Hot nitrogen leaves a printer's oven by a port in its side and goes down into a finned cooler. This pipe joins the two.

The datum is the centre of the cooler's top face.

- The port's axis is level, 150 mm above the datum. Its face is 78 mm to the side, has a 22 mm bore, and takes a 1.5 mm gasket. A flange with a 25.2 mm hole must be fixed to the pipe there.
- On the cooler lies a silicone gland 7.5 mm thick, with a 24 mm hole when free, under a plate with a 27.5 mm hole. The pipe must be free to grow and shift in it.
- A straight lagging sleeve, bored 25.1 mm, covers the upright run from 16 to 110 mm above the datum.
- A hand pocket limits the room to 101 mm out from the port's face.
- Flow is 20 L/min at up to 200 °C and less than 5 mbar.
- We build 1,500 printers a year, with one pipe in each.

With one end bolted to a hot oven and the other on a cooler, the pipe must not be held at both. It is welded to its flange at the port and only pushed into the gland below.

**Tube:** 25 × 1.5 mm stainless steel 304. It fits the flange's hole, stretches the gland's by 1 mm, and its 22 mm bore matches the port. The flow is gentle: 333 cm³/s through 3.8 cm² is 0.9 m/s.

**Lower end:** it stops 2 mm above the cooler, with 5.5 mm in the gland. Heated by 180 K, the 148 mm upright leg grows 148 × 17e-6 × 180 = 0.5 mm, so it never touches down.

**Bend:** one right angle with a 38 mm radius on the centre line. It begins 112 mm above the cooler, just past the lagging. A radius over 40 mm would run into the sleeve. The level leg keeps 38 mm of straight tube for the flange and its screws. Its outer side is 90 mm from the port's face, clear of the hand pocket.

CAD program (CadQuery, mm):

```python
"""Suction pipe, in the printer's coordinates: z is up, and the brief's datum, the centre of the cooler's top face, lies at (240, 95, 550). The port is toward -x."""

import cadquery as cq

PIPE_D = 25
PIPE_WALL = 1.5
PIPE_BEND = 38
PORT_X = 162
PORT_Y = 95
PORT_Z = 700
SUCTION_X = 240
JOINT_T = 1.5
PIPE_FLOAT = 2
COOLER_Z = (300, 550)

START_X = PORT_X + JOINT_T
END_Z = COOLER_Z[1] + PIPE_FLOAT

# local x is world x and local y is world z on the XZ plane
path = (
    cq.Workplane("XZ", origin=(0, PORT_Y, 0))
    .moveTo(START_X, PORT_Z)
    .lineTo(SUCTION_X - PIPE_BEND, PORT_Z)
    .tangentArcPoint((SUCTION_X, PORT_Z - PIPE_BEND), relative=False)
    .lineTo(SUCTION_X, END_Z)
)

result = (
    cq.Workplane("YZ", origin=(START_X, PORT_Y, PORT_Z))
    .circle(PIPE_D / 2)
    .circle(PIPE_D / 2 - PIPE_WALL)
    .sweep(path)
)
```
